- Job: a short pivot at each end of a hand-held axle scanner, on which two clamp levers turn.
- Datum: inner face of an 8 mm aluminium end plate. The plate has a pocket of 13.5 x 2 mm on that face and an 8 mm reamed hole.
- Nothing may stand out of the inner face, as a probe moves up and down behind it.
- On the outside sit two flanged polymer bushes of 8 mm bore, each 5.5 mm long, then an M8 washer of 1.6 mm and a DIN 471 circlip. Each bush needs about 0.1 mm of end play.
- Each lever pulls with up to 75 N, at 11 and 17 mm from the datum. The levers swing a few degrees.
- Water and brake dust; no grease.
- 50 a year.

Nothing may reach into the space behind the plate, so each end plate gets its own short pin. Each is turned from stainless 303 in one chucking, so press seat and journal share an axis, and the steel stands the water.

The head, 13 x 2 mm, fills the pocket and ends flush. It also keeps the levers from pulling the pin out. Behind it the press seat is 0.03 mm over 8 mm. The journal is 0.05 mm under, so the bushes turn freely.

From the plate's outer face to the circlip's seat the journal measures 12.9 mm. Bushes and washer take 12.6 mm, which leaves 0.3 mm of play in all. The pin ends 2.6 mm past that seat, 23.5 mm long overall.

Even if both levers pulled the same way, 75 N x (3 + 9) mm over an 8 mm section would give only 18 MPa. The bushes' standard bore sets the diameter, not strength.

CAD program (CadQuery, mm):

```python
"""Pivot pin."""

import cadquery as cq

RUN = 0.05  # a running shaft is this much under its hole
TIGHT = 0.03  # a pressed one this much over
END_PLAY = 0.1
LEAD_IN = 0.3
PLATE_T = 4
PIN_D = 8
BUSH_L = 5.5
BUSH_FLANGE_T = 1
BUSH_PROUD = BUSH_L - BUSH_FLANGE_T - PLATE_T
PLATE_GAP = BUSH_FLANGE_T + END_PLAY
CARRIER_HALF = 39
INNER_FACE = CARRIER_HALF + PLATE_GAP  # from the carrier's middle to a lever's inner plate
OUTER_FACE = INNER_FACE + BUSH_L + END_PLAY  # and to its outer plate, on the other side
CLIP = {  # DIN 471: groove diameter, groove width, thickness, lug, back, gap
    8: (7.6, 0.9, 0.8, 3.2, 1.5, 1.8),
    6: (5.7, 0.8, 0.7, 2.7, 1.3, 1.5),
}
PIN_END = 2.6  # from a circlip's seat to the end of its pin
WASHER_T = 1.6
OUTER_CLIP = OUTER_FACE + PLATE_T + BUSH_PROUD + END_PLAY
PIVOT_CLIP = OUTER_CLIP + WASHER_T
PIVOT_HEAD_D = 13
PIVOT_HEAD_T = 2
END_T = 8
CHEEK_HALF = CARRIER_HALF - END_T


def half_section(points):
    """The section of a turned piece from its (radius, z) corners."""
    return cq.Workplane("XZ").polyline(points).close()


def clip_end(d, at):
    """The corners of a pin's end whose circlip lies on z = at: DIN 471 groove, land and chamfer."""
    r, (groove, width, *_) = (d - RUN) / 2, CLIP[d]
    return [(r, at), (groove / 2, at), (groove / 2, at + width), (r, at + width), (r, at + PIN_END - 0.5), (r - 0.5, at + PIN_END), (0, at + PIN_END)]


head, pressed = PIVOT_HEAD_D / 2, (PIN_D + TIGHT) / 2
corners = [(0, 0), (head - LEAD_IN, 0), (head, LEAD_IN), (head, PIVOT_HEAD_T), (pressed, PIVOT_HEAD_T), (pressed, END_T - 0.5), ((PIN_D - RUN) / 2, END_T)]
pin = half_section(corners + clip_end(PIN_D, PIVOT_CLIP - CHEEK_HALF)).revolve(360, (0, 0, 0), (0, 1, 0))

result = pin
```
